Board for the upper part of a steel door's room side, white, with wave relief. x runs from the locks' centre line toward the lock edge, y up from the leaf's middle, depths from the leaf's room face.

- The leaf spans x −780 to 80 and ends at y 1,000. Steel flanges and ribs to glue to lie at depth 16.
- The frame is stepped: at the sides and top the board must stay 32 mm inside the leaf's edges, and 46 mm inside them at its face.
- Between those two lines a self-adhesive seal needs a smooth seat at depth 3.
- The lower board ends at y 98 in front and at y 86 in its rear half.
- Key plate 46 x 62 mm at (0, 286), let in by 2 mm; key 24 mm wide; M4 screws 22 mm above and below.
- Wave bands up to 2 mm deep at y 135, 405 and 675, alternately mirrored.
- Router limit 1,250 mm. 2,000 a year.

The frame shapes the rim. The board is 796 mm wide at the back and 768 mm at the face, with a rebate 14 mm wide and 3 mm deep along both sides and the top. The waves are at most 2 mm deep, so they never reach the rebate's floor, and the seal gets the smooth seat it needs.

Material is 16 mm MDF, routed and enamelled. The board is 882 mm tall including its lap, within the router's reach. A 12 mm tongue on the rear half slips behind the lower board, and the joint in front runs along a wave band's edge, where filler and enamel hide it.

Each band is 74 mm high: nine grooves at 7.5 mm pitch, cut with a ball cutter of 10 mm radius.

The key plate sits in a shallow seat of 47 x 63 mm, 0.5 mm clear all round. In it are a 28 mm hole for the key and two 5 mm holes for the screws.

The part in FreeCAD (millimetres):

```python
"""Inner upper panel."""

import FreeCAD as App
import Part
from FreeCAD import Vector

LEAF_W = 860
LEAF_H = 2000
LEAF_T = 100
MDF = 16
WEBS = (18, 32, 46)  # insets of the leaf's three steps
LANDS = (19, 84, 97)  # depths of the faces that press the seals, here from the leaf's outer face
BALL_R, SPOT = 10, 2
BANDS, BAND_PITCH, BAND_H, ROW_PITCH = 6, 270, 74, 7.5
BAND_HS = [(k - (BANDS - 1) / 2) * BAND_PITCH for k in range(BANDS)]
SEAM, LAP = BAND_HS[3] - BAND_H / 2, 12  # to suit the router each face is two boards, half-lapped at a band's edge, then filled and enamelled as one
CREST = 0.6  # a groove's depth where two waves meet
WAVES = [  # one row a groove: its greatest depth, and where its waves meet, from the hinge edge
    (1.8, (-60, 215, 475, 570, 920)),
    (1.7, (-40, 130, 265, 365, 480, 690, 785, 900)),
    (1.5, (-60, 70, 195, 335, 425, 545, 665, 770, 900)),
    (2.0, (-60, 45, 175, 315, 450, 575, 700, 810, 920)),
    (1.5, (-30, 110, 240, 390, 510, 640, 755, 890)),
    (1.9, (-60, 55, 190, 330, 460, 585, 720, 880)),
    (1.6, (-40, 135, 255, 405, 530, 655, 780, 910)),
    (1.4, (-50, 65, 205, 310, 470, 565, 705, 815, 920)),
    (2.0, (-30, 120, 255, 395, 520, 645, 770, 890)),
]
BACKSET = 80
LOCK_X, KEY_H, KEY_SCREW = BACKSET - LEAF_W / 2, 286, 22
COVER = (46, 62)
KEY_SCREWS = [(0, -KEY_SCREW), (0, KEY_SCREW)]


def wave_path(deep, meets):
    """Where the ball cutter's tip runs in one groove: (x, z), four ramps to a wave."""
    return [(a + (b - a) * t, -CREST - (deep - CREST) * 4 * t * (1 - t)) for a, b in zip(meets, meets[1:]) for t in (0, 0.25, 0.5, 0.75)] + [(meets[-1], -CREST)]


ROWS = [(k - (len(WAVES) - 1) / 2) * ROW_PITCH for k in range(len(WAVES))]


def groove(row):
    points = [Vector(x, 0, z + BALL_R) for x, z in wave_path(*row)]
    ramps = [(b - a).normalize() for a, b in zip(points, points[1:])]
    normals = [ramps[0]] + [a + b for a, b in zip(ramps, ramps[1:])] + [ramps[-1]]
    mitres = [
        [Vector(p.x - (z - p.z) * n.z / n.x, -BALL_R, z) for z in (-3, 1)]
        for p, n in zip(points, normals)
    ]
    pieces = []
    for k, ramp in enumerate(ramps):
        length = (points[k + 1] - points[k]).Length
        cylinder = Part.makeCylinder(BALL_R, length + 2 * BALL_R, points[k] - ramp * BALL_R, ramp)
        (a, b), (c, d) = mitres[k], mitres[k + 1]
        room = Part.Face(Part.makePolygon([a, b, d, c, a])).extrude(Vector(0, 2 * BALL_R, 0))
        pieces.append(cylinder.common(room))
    return pieces[0].multiFuse(pieces[1:])


def centred_box(width, height, thickness):
    corner = Vector(LOCK_X - width / 2, -height / 2, -MDF)
    return Part.makeBox(width, height, thickness, corner)


# a smooth rebate for the last seal
board = centred_box(LEAF_W - 2 * WEBS[1], LEAF_H - 2 * WEBS[1], MDF - (LEAF_T - LANDS[-1]))
board = board.fuse(centred_box(LEAF_W - 2 * WEBS[-1], LEAF_H - 2 * WEBS[-1], MDF)).removeSplitter()

# the lower board's room, with the half-lap
outline = [
    (-LEAF_H, -LEAF_T),
    (SEAM - LAP, -LEAF_T),
    (SEAM - LAP, -MDF / 2),
    (SEAM, -MDF / 2),
    (SEAM, LEAF_T),
    (-LEAF_H, LEAF_T),
    (-LEAF_H, -LEAF_T),
]
lower = Part.Face(Part.makePolygon([Vector(-LEAF_W, y, z) for y, z in outline]))
board = board.cut(lower.extrude(Vector(2 * LEAF_W, 0, 0)))

# the key cover's shallow seat, and the holes through it
r = (COVER[0] + 1) / 2
top = KEY_H + (COVER[1] - COVER[0]) / 2
bottom = KEY_H - (COVER[1] - COVER[0]) / 2
seat = Part.Wire([
    Part.LineSegment(Vector(r, bottom, 0), Vector(r, top, 0)).toShape(),
    Part.Arc(Vector(r, top, 0), Vector(0, top + r, 0), Vector(-r, top, 0)).toShape(),
    Part.LineSegment(Vector(-r, top, 0), Vector(-r, bottom, 0)).toShape(),
    Part.Arc(Vector(-r, bottom, 0), Vector(0, bottom - r, 0), Vector(r, bottom, 0)).toShape(),
])
board = board.cut(Part.Face(seat).extrude(Vector(0, 0, -SPOT)))
board = board.cut(Part.makeCylinder(28 / 2, LEAF_T, Vector(0, KEY_H, -LEAF_T)))
for x, y in KEY_SCREWS:
    board = board.cut(Part.makeCylinder(5 / 2, LEAF_T, Vector(x, KEY_H + y, -LEAF_T)))

grooves = [groove(row) for row in WAVES]
for first in (0, 1):
    waves = [
        g.translated(Vector(LOCK_X - LEAF_W / 2, h + (-1) ** k * y, 0))
        for k, h in enumerate(BAND_HS)
        if h > SEAM
        for y, g in zip(ROWS[first::2], grooves[first::2])
    ]
    board = board.cut(waves, 1e-7)

result = board
Part.show(result)
```
